This is the visible throat of a humanoid receptionist, closing the space between the torso's open top and a ball-shaped neck cup, which is glued to it. Measured from the top of the neck plate and from the head's turning axis, the torso's rim lies 35 mm up, 142 mm wide, from 84 mm ahead to 56 mm behind; the cup's lower edge is 57 to 64 mm wide and rises from about 105 mm at the throat to 142 mm at the nape. Inside stand a 40 mm bearing housing up to 75 mm and, at 124 to 139 mm, a turning 33 mm flange; the plate offers two 3.9 mm holes, 42 mm to each side of the axis and open from below. The head's weight does not rest here, only visitors' hands do, and 60 a year are needed.

A one-piece flared shell with a curved upper edge suits powder printing in PA12: 60 a year would not pay for a mould. It is smoothed and painted. The wall is 2.2 mm, as it only has to stand a hand, and it clears the housing and the turning flange.

Three 10 mm legs reach down through the torso's opening to the plate and run up into the wall. Each has a 2.8 mm pilot hole, 12 mm deep, for a tapping screw from below, so no screw shows.

The legs hold the foot 1 mm above the torso's rim, so that the two shells do not rub under a hand. The two legs over the plate's holes would not do alone: they stand in one line across the axis, and 10 mm of PA12 (1700 MPa), free over some 52 mm, bends so easily that a push of about 3 N from behind, 140 mm up, would tip the foot's front down by the whole 1 mm. The third leg therefore stands in the middle, 67 mm ahead of the axis, and the push runs along the legs: 30 N loads the front one with some 63 N (30 × 140 / 67), and the foot's front sinks by about 0.3 mm, of which the legs give 0.03 mm, the plate 0.1 mm and the wall over the legs the rest. The plate's designer is asked for a third 3.9 mm hole under this leg. The flare would run out to a feather edge at the foot, so it is trimmed to an upright land of about 1 mm.

The top follows the cup's edge for a glued butt joint. A groove 1 mm wide and 0.6 mm deep runs up the nape.

The part in FreeCAD (millimetres):

```python
"""Neck cone. Heights count from the floor: the neck plate's top is at z = 1253.04. The head's turning axis is at x = 0, y = 82; the front faces -y."""

import math
import FreeCAD as App
import Part
from FreeCAD import Vector

NECK_Y = 82
NECK = (
    (1289, 70, -1, 32, 137, 2.2, 2.0),
    (1308, 52, 19, 56, 130, 2.1, 2.0),
    (1328, 39, 38, 75, 122, 2.0, 2.0),
    (1344, 34, 48, 82, 118, 2.0, 2.0),
    (1358, 32, 53, 85, 118, 2.0, 2.0),
    (1376, 29, 57, 87, 118, 2.0, 2.0),
    (1410, 28, 57, 87, 117, 2.0, 2.0),
)
ARM_WALL = 2.2
DRAFT = 1.5  # the sides lean in from the widest line
LAND = 1  # a printed edge that would run out to nothing ends so thick
BIB = ((40, 1355), (62, 1360), (76, 1382), (100, 1389), (130, 1399))  # y, z of the joint between neck cone and cup
NAPE_SEAM = (1, 0.6, 1343)  # width, depth, z of its upper end
SHEET = 3.04
NECK_PLATE_Z = 1250
CONE_LEG_X = 42
FRONT_LEG_Y = 15  # two legs in one line would let the cone rock


def along(rows, z):
    """The row at z, on smooth curves through the given rows that never overshoot them; straight on past the ends."""
    rates = [[(v - u) / (b[0] - a[0]) for u, v in zip(a, b)] for a, b in zip(rows, rows[1:])]
    slopes = [rates[0], *([2 * p * q / (p + q) if p * q > 0 else 0 for p, q in zip(a, b)] for a, b in zip(rates, rates[1:])), rates[-1]]
    if not rows[0][0] < z < rows[-1][0]:
        k = 0 if z <= rows[0][0] else -1
        return [v + s * (z - rows[k][0]) for v, s in zip(rows[k], slopes[k])]
    k = sum(row[0] <= z for row in rows) - 1
    h = rows[k + 1][0] - rows[k][0]
    t = (z - rows[k][0]) / h
    return [(1 - t) ** 2 * ((1 + 2 * t) * a + t * h * p) + t * t * ((3 - 2 * t) * b + (t - 1) * h * q)
            for a, b, p, q in zip(rows[k], rows[k + 1], slopes[k], slopes[k + 1])]


def outer_point(rows, z, angle):
    _, half, front, mid, back, full_front, full_back = along(rows, z)
    c, s = math.cos(math.radians(angle)), math.sin(math.radians(angle))
    edge, fullness = (back, full_back) if s > 0 else (front, full_front)
    u = c / (abs(c) ** fullness + abs(s) ** fullness) ** (1 / fullness)
    depth = (edge - mid) * max(1 - abs(u) ** fullness, 0) ** (1 / fullness)
    return Vector((half - math.tan(math.radians(DRAFT)) * abs(depth)) * u, mid + depth, z)


def skin_point(rows, z, angle, inset=0):
    """The point at height z that lies inset under the skin, square to it. Angle 0 is the left side, 90 the back."""
    level, point = z, outer_point(rows, z, angle)
    for _ in range(3 if inset else 0):
        around = outer_point(rows, level, angle + 0.5) - outer_point(rows, level, angle - 0.5)
        normal = around.cross(outer_point(rows, level + 1, angle) - outer_point(rows, level - 1, angle))
        normal.normalize()
        point = outer_point(rows, level, angle) - normal * inset
        level = round(z + normal.z * inset, 2)
    return Vector(point.x, point.y, z)


def loop(points):
    curve = Part.BSplineCurve()
    curve.interpolate(Points=points, PeriodicFlag=True, Parameters=[float(k) for k in range(len(points) + 1)])
    return curve.toShape()


def section(rows, z, inset=0, count=36, start=95):
    return Part.Wire([loop([skin_point(rows, z, start + 360 * k / count, inset) for k in range(count)])])


def levels(rows, low, high, step):
    """Heights from low to high, about a step apart as measured along the skin."""
    fine = [low + (high - low) * k / 200 for k in range(201)]
    run = [0]
    for a, b in zip(fine, fine[1:]):
        run.append(run[-1] + math.hypot(b - a, max(abs(p - q) for p, q in zip(along(rows, a)[1:5], along(rows, b)[1:5]))))
    count, table = max(round(run[-1] / step), 3), tuple(zip(run, fine))
    return [low, *(along(table, run[-1] * k / count)[1] for k in range(1, count)), high]


def skin(rows, inset=0, low=None, high=None, step=16, count=36):
    """The solid inside a skin, or inside the surface that lies inset under it, between two heights."""
    low, high = rows[0][0] if low is None else low, rows[-1][0] if high is None else high
    return Part.makeLoft([section(rows, z, inset, count) for z in levels(rows, low, high, step)], True, False, False, 8)


def rounds(z, points, d, depth):
    """Upright round bosses that start at height z."""
    return [Part.makeCylinder(d / 2, depth, Vector(x, y, z)) for x, y in points]


def blunt_foot(part, rows, z, inset=0):
    """Trims the part to an upright land, where a flaring skin meets its seat at this height."""
    # the land's seam line lies at the front, clear of the skin's own at the back
    face = Part.Face(section(rows, z + LAND, inset, 48, 275))
    return part.common(face.translated(Vector(0, 0, -200)).extrude(Vector(0, 0, 400))).Solids[0]


def pair(x, y=0):
    return [(-x, y), (x, y)]


def below_bib(radius=12):
    points = [Vector(0, y, z) for y, z in BIB]
    edges, start = [], points[0]
    for a, b, c in zip(points, points[1:], points[2:]):
        u, v = (a - b).normalize(), (c - b).normalize()
        half = u.getAngle(v) / 2
        reach = radius / math.tan(half)
        middle = b + (u + v).normalize() * (radius / math.sin(half) - radius)
        edges.append(Part.LineSegment(start, b + u * reach).toShape())
        edges.append(Part.Arc(b + u * reach, middle, b + v * reach).toShape())
        start = b + v * reach
    edges.append(Part.LineSegment(start, points[-1]).toShape())
    rest = Part.makePolygon([
        points[-1],
        Vector(0, 200, BIB[-1][1]),
        Vector(0, 200, NECK_PLATE_Z),
        Vector(0, -50, NECK_PLATE_Z),
        Vector(0, -50, BIB[0][1]),
        points[0],
    ])
    face = Part.Face(Part.Wire(edges + rest.Edges))
    return face.translated(Vector(-100, 0, 0)).extrude(Vector(200, 0, 0))


foot, legs = NECK_PLATE_Z + SHEET, pair(CONE_LEG_X, NECK_Y) + [(0, FRONT_LEG_Y)]
room = skin(NECK, ARM_WALL, NECK[0][0] - 2, NECK[-1][0] + 2, 10, 24)
room = room.cut(rounds(foot, legs, 10, 100)).Solids[0]

width, depth, top = NAPE_SEAM
points = [skin_point(NECK, z, 90, depth) for z in range(NECK[0][0] - 2, top + 1, 8)]
points = [Vector(-width / 2, p.y, p.z) for p in points]
floor = Part.BSplineCurve()
floor.interpolate(points)
sides = Part.makePolygon([points[-1], points[-1] + Vector(0, 10, 0), points[0] + Vector(0, 10, 0), points[0]])
seam = Part.Face(Part.Wire([floor.toShape()] + sides.Edges)).extrude(Vector(width, 0, 0))

cone = skin(NECK, step=10, count=24)
cone = blunt_foot(cone, NECK, NECK[0][0])
cone = cone.cut(seam).Solids[0]
cone = cone.cut(room).Solids[0]
cone = cone.common(below_bib()).Solids[0]
cone = cone.fuse(rounds(foot, legs, 10, NECK[0][0] - foot)).removeSplitter()
cone = cone.cut(rounds(foot, legs, 2.8, 12))

result = cone
Part.show(result)
```
